A 19 kg underwater vehicle is hoisted by one DIN 580 M8 eye bolt on top. Design the piece that takes its pull, 400 N straight up, down to the deck. It stands in a slot of the foam float, 13 wide and 267 long with round ends.

Datum: middle of the slot on the deck's top, y across, z up.

- Deck: three M5 screws come up at y = 0 and ±85, and reach 14 mm above it.
- Cover plate: underside at z = 42, 4 thick, with a slot 12.8 × 115.8 in its middle. Four M4 screws at y = ±65 and ±120 reach 12 mm below its underside; two 4 mm dowels at y = ±99 locate it.
- Eye bolt: at y = 0, through the cover plate's slot.

It is wetted by sea water. We need 25 a year.

Everything fastens into the top or bottom edge, so a flat bar standing on edge does the job. I laser-cut it from 12 mm 6061-T6, drill and tap both edges in a jig, and hard anodise it against the sea.

Twelve millimetres fits the 13 mm slot and leaves 2 mm of wall each side of the M8 thread. The bar is 254 mm long and 42 mm high, so the cover plate rests on it. In the middle a tenon rises 3 mm into the plate's slot and stays 1 mm below its top. The eye thus screws into the bar itself, whose thread is 15 mm deep, and not into a 4 mm plate.

If only the outer deck screws held, bending would be 400 × 170/4 = 17 N m. Counting just the 4 mm of wall beside the eye's thread, 45 mm high, that is 13 MPa. The eye's hole and the middle M5 hole end about 4.5 mm apart.

CAD program (CadQuery, mm):

```python
"""Cross rib. The vehicle is hoisted by an eye bolt in the middle of its tenon."""

import cadquery as cq

SIDES = (1, -1)  # starboard, port
PITCH = {2: 0.4, 2.5: 0.45, 3: 0.5, 4: 0.7, 5: 0.8, 6: 1, 8: 1.25, 10: 1.5, 12: 1, 16: 2, 18: 1, 44: 1}
RIB_X = 4
RIB_THICK = 12
RIB_TENON = 115
RIB_HIGH, RIB_LONG, TENON_HIGH = 42, 254, 3
LONG_SCREWS = [(RIB_X, s * y) for y in (65, 120) for s in SIDES]
RIB_DOWELS = [(RIB_X, s * 99) for s in SIDES]
RIB_SCREWS = [(RIB_X, y) for y in (-85, 0, 85)]
RIB_TAP_TOP = 14
RIB_TAP_FOOT = 16
DOWEL_D = 4
DOWEL_DEEP = 8
EYE_THREAD, EYE_TAP = 8, 15  # for a DIN 580 M8 eye bolt, over the centre of mass
RELIEF_R = 3.5


def bore(radius, drilled):
    """A drilled hole with its conical tip, down -y from the origin."""
    profile = [(0, 1), (radius, 1), (radius, -drilled), (0, -drilled - 0.6 * radius)]
    return cq.Workplane("XY").polyline(profile).close().revolve(360, (0, 0, 0), (0, 1, 0))


def tapped_hole(d, depth):
    """A blind thread, with its core hole three pitches deeper, down -y from the origin."""
    core, drilled = round(d - PITCH[d], 1) / 2, depth + 3 * PITCH[d]
    thread = cq.Workplane("XZ", origin=(0, 1, 0)).circle(d / 2).extrude(depth + 1)
    return bore(core, drilled).union(thread)


def rib_blank():
    """The cross rib, lying flat: x across the vehicle, y up."""
    root = RIB_TENON / 2 - 1.5
    half = [
        (RIB_LONG / 2, 0),
        (RIB_LONG / 2, RIB_HIGH),
        (root, RIB_HIGH),
        (root - TENON_HIGH, RIB_HIGH + TENON_HIGH),
    ]
    roots = cq.selectors.BoxSelector((-root - 1, RIB_HIGH - 1, 0), (root + 1, RIB_HIGH + 1, RIB_THICK))
    return (
        cq.Workplane("XY")
        .polyline(half + [(-x, y) for x, y in half[::-1]])
        .close()
        .extrude(RIB_THICK)
        .edges("|Z")
        .edges(roots)
        .fillet(RELIEF_R)
        .edges("|Z and (<X or >X or >Y)")
        .fillet(1)
    )


result = rib_blank()

top_screw = tapped_hole(4, RIB_TAP_TOP)
for _, y in LONG_SCREWS:
    result = result.cut(top_screw.translate((y, RIB_HIGH, RIB_THICK / 2)))

dowel = bore(DOWEL_D / 2, DOWEL_DEEP + 1)
for _, y in RIB_DOWELS:
    result = result.cut(dowel.translate((y, RIB_HIGH, RIB_THICK / 2)))

foot_screw = tapped_hole(5, RIB_TAP_FOOT).rotate((0, 0, 0), (0, 0, 1), 180)
for _, y in RIB_SCREWS:
    result = result.cut(foot_screw.translate((y, 0, RIB_THICK / 2)))

eye = tapped_hole(EYE_THREAD, EYE_TAP)
result = result.cut(eye.translate((0, RIB_HIGH + TENON_HIGH, RIB_THICK / 2)))
```
